This shaft turns air pressure into torque in a small rotary actuator. Measure from the middle of its chamber, 28.4 mm bore × 20 mm long with 2.5 mm corners.

- Carries a vane that fills the chamber's half section once rubber is bonded on; the lip needs 1.4 mm of rubber round the edge.
- Over 1 mm of rubber the hub must measure 9 mm at its waist and 16 mm at 60° flares at both ends, to suit a fixed wiper.
- Bearings start 10 mm each way: front bore 6, width 3; rear bore 7, width 3.5.
- Ends 6 mm g7, reaching 34 mm forward and 25 mm back, each through a back-up ring of 6.5 mm bore beside the bearing, then an O-ring. Flats 0.5 deep, 10 and 7 mm long, face the same way as the vane.
- Loads: 0.7 MPa on one vane face, 25 N across the front tip, 115 N across the rear tip. A stop lever on the rear end also takes the vane's torque, 1.2 N m.
- 3,000 a year.

The blade reaches 12.8 mm from the axis of a 6 mm shaft. Cut from bar, that would take some 240 g of steel for a piece of about 20 g, so it is forged in C45 with 7° draft from the blade's middle plane. Bearing seats and ends are then turned and ground, and the flats milled. Sharp corners would fold the steel and crack the dies, so the roots of blade and flares have radii of 1 mm and the blade's edges 0.5 mm. The blade leaves the flares at their rims, with no room for a radius round its ends. The root radii therefore end flush with the rims, and the die-sinker blends the step there, which is under 1 mm high.

The blade is 2.5 mm thick. As a cantilever from the 7 mm steel waist it sees 6 × (0.7 × 10.7²/2)/2.5² = 38 MPa. It runs out into both flares, which stiffen its ends. The flares are 14 mm in steel and alike at both ends, so the air gives no thrust.

Shoulders beside the bearings leave 0.1 mm of end float, and the hub's faces stay 0.3 mm off the chamber floor. The 7 mm rear seat steps down to 6 mm inside its bearing, so both ends run in the same O-ring. At that step the 115 N gives about 65 MPa in bending and the torque 28 MPa in shear, together √(65² + 3 × 28²) = 81 MPa before the notch is counted.

The part in CadQuery (millimetres):

```python
"""Vane shaft 20. Origin: middle of the chamber. The blade and both flats face +x."""

from math import radians, tan
import cadquery as cq

# deep-groove ball bearings of the catalogue: bore, outside, width
MR126 = (6, 12, 3)
B687 = (7, 14, 3.5)
front_bearing, rear_bearing = MR126, B687

body_l = 29
shaft_d, front_end, rear_end = 6, 20, 10
flat_depth, front_flat, rear_flat = 0.5, 10, 7
bore_d, front_corner, rear_corner = 28.4, 2.5, 2.5
hub_d = 9
blade_t = 2.5

EDGE = 0.3
FORGE_DRAFT = 7
ROOT_R, BLADE_EDGE_R = 1, 0.5  # forging radii
BLADE_STOCK = 0.02  # drawn on each side of the blade, for the groove to take off
BEARING_WALL, REAR_WALL = 1, 5
LEAD_IN = 0.4
END_FLOAT = 0.1
SHAFT_FIT, SHAFT_EDGE = 0.01, 0.4  # shaft ends to ISO 286 g7
SHOULDER, HUB_PLAY, BLADE_GAP, FLARE_ANGLE, FLARE_LAND = 0.8, 0.3, 1.4, 60, 1.3
SLEEVE_T = 1

front_wall = front_bearing[2] + BEARING_WALL
chamber_l = body_l - front_wall - REAR_WALL
middle = front_wall + chamber_l / 2
# Both ends of the hub are sized for the larger bearing, so that the air puts no thrust on the shaft.
bearing_d = max(front_bearing[1], rear_bearing[1])
flare_d = bearing_d + 2 * SLEEVE_T
flat_x = shaft_d / 2 - flat_depth


def lean(height, draft):
    return height * tan(radians(draft))


def shaft_end(tip):
    """From the tip to the hub: output end, on which the O-ring runs, bearing seat, shoulder and hub face.

    A seat that is thicker than the shaft steps down within its bearing, clear of the back-up ring.
    """
    way = 1 if tip > 0 else -1
    bore, _, width = rear_bearing if way > 0 else front_bearing
    end, seat, race = (shaft_d - SHAFT_FIT) / 2, bore / 2, bore / 2 + SHOULDER
    shoulder, hub = way * (chamber_l - END_FLOAT) / 2, way * (chamber_l / 2 - HUB_PLAY)
    seat_end = shoulder + way * (width - (bore - shaft_d) / 2)
    return [(end - SHAFT_EDGE, tip), (end, tip - way * SHAFT_EDGE), (end, seat_end + way * LEAD_IN), (seat, seat_end),
            (seat, shoulder), (race, shoulder), (race + EDGE, hub), (bearing_d / 2, hub)]


def blade_outline():
    """The steel blade, which runs out into the rims of both flares."""
    rim, land = bearing_d / 2 - EDGE, chamber_l / 2 - 2 * HUB_PLAY
    reach, end = bore_d / 2 - BLADE_GAP, chamber_l / 2 - BLADE_GAP
    root = rim + land - end
    sketch = cq.Sketch().polygon([
        (0, -land), (rim, -land), (root, -end), (reach, -end),
        (reach, end), (root, end), (rim, land), (0, land), (0, -land),
    ])
    for x, z, radius in (
        (reach, -end, front_corner - BLADE_GAP),
        (reach, end, rear_corner - BLADE_GAP),
        (root, -end, ROOT_R),  # where the blade's ends turn up to the flares
        (root, end, ROOT_R),
    ):
        corner = cq.selectors.NearestToPointSelector((x, z, 0))
        sketch = sketch.reset().vertices(corner).fillet(radius)
    return sketch.reset()


def hub_groove():
    """The room round waist and blade, between the flares. Its rounded edges leave the root radii on the steel."""
    waist, flare = hub_d / 2 - SLEEVE_T, flare_d / 2 - SLEEVE_T
    land = chamber_l / 2 - FLARE_LAND + lean(SLEEVE_T, FLARE_ANGLE / 2)
    foot = land - lean(flare - waist, 90 - FLARE_ANGLE)
    reach = bore_d / 2
    end = land + lean(reach - flare, 90 - FLARE_ANGLE)
    return (
        cq.Workplane("XZ")
        .polyline([(reach, -end), (waist, -foot), (waist, foot), (reach, end)])
        .close()
        .revolve(360, (0, 0, 0), (0, 1, 0))
        .cut(cq.Workplane("XY").box(bore_d, blade_t, 2 * bore_d, centered=(False, True, True)))
        .edges()
        .filter(lambda edge: min(vertex.X for vertex in edge.Vertices()) < flare)
        .fillet(ROOT_R)
    )


front, rear = -middle - front_end, body_l - middle + rear_end

blade = (
    cq.Workplane("XZ")
    .placeSketch(blade_outline())
    .extrude(blade_t / 2 + BLADE_STOCK, taper=FORGE_DRAFT)
    .faces("<Y")
    .edges()
    .fillet(BLADE_EDGE_R)
    .mirror("XZ", union=True)
)

shaft = (
    cq.Workplane("XZ")
    .polyline([(0, front), *shaft_end(front), *shaft_end(rear)[::-1], (0, rear)])
    .close()
    .revolve(360, (0, 0, 0), (0, 1, 0))
    .union(blade)
    .cut(hub_groove())
)
for tip, length in ((front, front_flat), (rear, rear_flat)):
    shaft = shaft.cut(
        cq.Workplane("XY", origin=(flat_x + shaft_d / 2, 0, tip)).box(shaft_d, shaft_d, 2 * length)
    )

result = shaft
```
